A toy robot's body needs a rear board that carries its battery holder outside and its head's hinge on top.

Datum: middle of the lower edge, seen from the front.
- Side walls at x = ±28.25, 2.5 mm thick, with tabs 8 mm high and 2.3 mm long at heights 14 and 50.5. The upper ones are split for 2.3 mm screws with 5 mm heads.
- Floor board: 2.5 mm thick, with a central 12.2 x 2.7 mm slot; the table is 3.9 mm down.
- Hinge: knuckle 22 mm long and 2.4 mm across, its pin at height 71.15 and 0.25 mm behind the board. Two leaf holes at x = ±8, 5 mm below the pin.
- Head board above, from height 71.3.
- Battery holder, 58 x 32 mm, centred at x = -2, height 23. It has five holes along its length at 7.5 mm pitch; two 1.2 mm leads leave at x = 24.
- Pulling out a cell loads one fixing with up to 10 N.
- 20,000 a year, indoors.

The holder sets the load, 10 N on one fixing. A 2.3 mm screw in 2.5 mm of plywood engages 1.1 diameters and holds an estimated 40 N, so a laser-cut board of that thickness needs no nuts or inserts.

The board is 63 x 71 mm. Two 1.8 mm pilots at x = 13 and -9.5 meet the holder's holes on either side of its middle. A 4 mm hole at x = 24 passes both leads.

At the top, the hinge's knuckle reaches 0.95 mm into the board's thickness. A notch 24 mm long and 1.2 mm deep clears it by 1 mm at each end. Pilots at x = ±8, height 66.15, take the leaf's screws.

Four slots, 8.2 x 2.7 mm, take the side walls. Only the upper pair is screwed; the lower pair locates. A plain 12 mm foot goes through the floor board to the table.

The model, in build123d:

```python
"""Back wall, seen from the front. Heights (_Z) count from the table, 3.9 mm below the brief's datum."""

from build123d import *

PLY = 2.5
SLOT_PLAY = 0.2
TAB_OUT = PLY - 0.2  # a tab ends below the face, so that the screw's head clamps the slotted board
LONG_TAB = 12
SHORT_TAB = 8
SPLIT_W, SPLIT_DEPTH = 1.6, 5  # the split that a screw bites into, and its depth behind the shoulder
PILOT_D = 1.8
CORNER_R, LEAD_IN = 1.5, 0.3
SCREW_HEAD_H = 1.4
BASE_Z = SCREW_HEAD_H  # it stands on the heads of the base's two screws and on the long tabs of front and back wall
WALL_Z = BASE_Z + PLY
BODY_W = 63
WALL_H = 71
OUTER_X = 29.5  # outer faces of the side boards
SIDE_X = OUTER_X - PLY / 2
SEAM_Z = WALL_Z + WALL_H
REAR_TAB_Z = BASE_Z + 53
LOW_TAB_Z = BASE_Z + 16.5
BACK_GAP = 0.3  # the seam between the two back boards
HINGE_HOLE_X, HINGE_HOLE_OUT = 8, 5
HINGE_NOTCH_W, HINGE_NOTCH_DEPTH = 24, 1.2
HINGE_Z = SEAM_Z + BACK_GAP / 2
HOLDER_X = -2
HOLDER_Z = BASE_Z + 25.5
HOLDER_HOLE_PITCH = 7.5
HOLDER_SCREW_AT = (-2 * HOLDER_HOLE_PITCH, HOLDER_HOLE_PITCH)
LEAD_HOLE_AT, LEAD_HOLE_D = -26, 4
FROM_LEFT, FROM_BELOW = (Align.MIN, Align.CENTER), (Align.CENTER, Align.MIN)


def tab(at, way, width, split=True, out=TAB_OUT):
    """A tab on the edge at `at`, pointing `way` degrees from x; a screw bites into its split."""
    with Locations(Location(at, way)):
        Rectangle(out - LEAD_IN, width, align=FROM_LEFT)
        with Locations((out - LEAD_IN, 0)):  # lead-in
            Polygon((0, -width / 2), (LEAD_IN, LEAD_IN - width / 2), (LEAD_IN, width / 2 - LEAD_IN), (0, width / 2), align=None)
        if split:
            with Locations((-SPLIT_DEPTH, 0)):
                Rectangle(SPLIT_DEPTH + out, SPLIT_W, align=FROM_LEFT, mode=Mode.SUBTRACT)


def foot():
    """The tab of front or back wall that goes through the base and down to the floor."""
    tab((0, WALL_Z), -90, LONG_TAB, split=False, out=WALL_Z)


def slots(places, width, upright=True):
    """Slots for tabs of that width."""
    with Locations(*places):
        Rectangle(width + SLOT_PLAY, PLY + SLOT_PLAY, rotation=90 * upright, mode=Mode.SUBTRACT)


def holes(places, d):
    with Locations(*places):
        Circle(d / 2, mode=Mode.SUBTRACT)


def notch(at, way, width, depth, slant):
    """A notch with slanted ends in the edge at `at`, cut `way` degrees from x; width is that of its floor."""
    with Locations(Location(at, way)):
        Polygon((0, -width / 2 - slant), (depth, -width / 2), (depth, width / 2), (0, width / 2 + slant), align=None, mode=Mode.SUBTRACT)


with BuildPart() as wall:
    with BuildSketch():
        with Locations((0, WALL_Z)):
            RectangleRounded(BODY_W, WALL_H, CORNER_R, align=FROM_BELOW)
        foot()
        notch((0, SEAM_Z), -90, HINGE_NOTCH_W, HINGE_NOTCH_DEPTH, HINGE_NOTCH_DEPTH)
        slots([(x, z) for x in (-SIDE_X, SIDE_X) for z in (LOW_TAB_Z, REAR_TAB_Z)], SHORT_TAB)
        holes([(x, HINGE_Z - HINGE_HOLE_OUT) for x in (-HINGE_HOLE_X, HINGE_HOLE_X)], PILOT_D)
        holes([(HOLDER_X - at, HOLDER_Z) for at in HOLDER_SCREW_AT], PILOT_D)
        holes([(HOLDER_X - LEAD_HOLE_AT, HOLDER_Z)], LEAD_HOLE_D)
    extrude(amount=PLY)

result = wall.part
```
